Please design the top end of a drone's nozzle rod, the moving half of a swing joint; 600 a year. Datum is the pivot, an M5 bolt along x, with the rod hanging plumb.

The fixed half has a cheek of 9 mm radius about the pivot, on the side x below -0.6. A 1.2 mm friction washer lies against it. The nut's washer bears at x = 7.5. Above, the fixed half ends in a level face 8 mm over the pivot. The rod must stop against it when plumb, and again after its lower end has swung 30° toward +y.

The rod is a tube, 16 mm outside and 13 mm inside, to be bonded on. A thin three-wire lead comes from above on the -y side and runs down inside the tube. Its rubber bush fits a 6 mm hole. The nozzle, 269 mm below the pivot, may be knocked with 20 N. Everything gets wet with spray.

Most of this part is round, so it is turned from 6061-T6 bar, 19 mm across, and the joint is milled afterwards.

The upper end becomes a tongue from x = 0.6 to 7.5. It has two top flats, 30° apart, each 8 mm from the pivot. One meets the fixed face when the rod hangs plumb, the other at full swing. The shoulder under the tongue is 10 mm below the pivot and clears the fixed cheek by 1 mm.

A 20 N knock gives 5.4 N m at the pivot. Through the 5.1 mm bolt hole, the tongue's weakest section, that is about 70 MPa.

Below, a 12.8 mm plug enters the tube for 16 mm and leaves 0.1 mm all round for epoxy. A 9 mm bore in the plug takes the lead. It enters through a 6 mm hole slanting down at 45°, which spares it a sharp bend. A spot face gives the bush a flat seat.

The part in CadQuery (millimetres):

```python
"""Rod head. The tongue's two top flats stop against the bracket, one at each end of the swing."""

from math import cos, radians, sin, tan
import cadquery as cq

ROD_D = 16
ROD_WALL = 1.5
ROD_BOLT_HOLE = 5.1
ROD_SWING = 30  # the drone has two such rods on folding arms; swung aside, their nozzles pass each other when the arms fold
LAP_W, LAP_GAP, LAP_STOP, CHEEK_R = 15, 1.2, 8, 9  # the half lap of bracket and head, from its pivot
HEAD_D, HEAD_DROP, HEAD_PLUG_L, HEAD_BORE, HEAD_BORE_TOP = 19, 24, 16, 9, -18
ROD_LEAD_AT, ROD_LEAD_TILT, ROD_LEAD_D = (0, -HEAD_D / 2, -16), 45, 6
SPOT_D, SPOT_DEPTH, ROD_LEAD_DEPTH = 7.5, 3.3, 12  # the lead's hole starts on a spot face


def polar(radius, angle):
    return radius * cos(radians(angle)), radius * sin(radians(angle))


def head_blank():
    r, plug, low = HEAD_D / 2, ROD_D / 2 - ROD_WALL - 0.1, -HEAD_DROP - HEAD_PLUG_L
    return (
        cq.Workplane("XZ")
        .polyline([(0, LAP_STOP), (r, LAP_STOP), (r, -HEAD_DROP), (plug, -HEAD_DROP), (plug, low + 0.5), (plug - 0.5, low), (HEAD_BORE / 2, low),
                   (HEAD_BORE / 2, HEAD_BORE_TOP), (0, HEAD_BORE_TOP)])
        .close()
        .revolve(360, (0, 0, 0), (0, 1, 0))
    )


ridge, shoulder = LAP_STOP * tan(radians(ROD_SWING / 2)), -CHEEK_R - 1
run, fall = polar(HEAD_D, ROD_SWING)

# the ridge between the two flats is rounded about the pivot
flats = (
    cq.Workplane("YZ")
    .moveTo(-HEAD_D, LAP_STOP)
    .lineTo(0, LAP_STOP)
    .threePointArc(polar(LAP_STOP, 90 - ROD_SWING / 2), polar(LAP_STOP, 90 - ROD_SWING))
    .lineTo(ridge + run, LAP_STOP - fall)
    .lineTo(ridge + run, -3 * HEAD_D)
    .lineTo(-HEAD_D, -3 * HEAD_D)
    .close()
    .extrude(HEAD_D, both=True)
)
part = head_blank().intersect(flats)

for x in ((-HEAD_D, LAP_GAP / 2), (LAP_W / 2, HEAD_D)):
    part = part.cut(
        cq.Workplane("XY", origin=(x[0], 0, shoulder))
        .box(x[1] - x[0], 2 * HEAD_D, HEAD_D - shoulder, centered=(False, True, False))
    )

part = part.cut(cq.Workplane("YZ").circle(ROD_BOLT_HOLE / 2).extrude(HEAD_D))

lead = cq.Workplane(cq.Plane(ROD_LEAD_AT, (1, 0, 0), (0, *polar(1, ROD_LEAD_TILT - 90))))
part = part.cut(lead.workplane(offset=-SPOT_D).circle(SPOT_D / 2).extrude(SPOT_D + SPOT_DEPTH))
part = part.cut(lead.circle(ROD_LEAD_D / 2).extrude(ROD_LEAD_DEPTH))

result = part
```
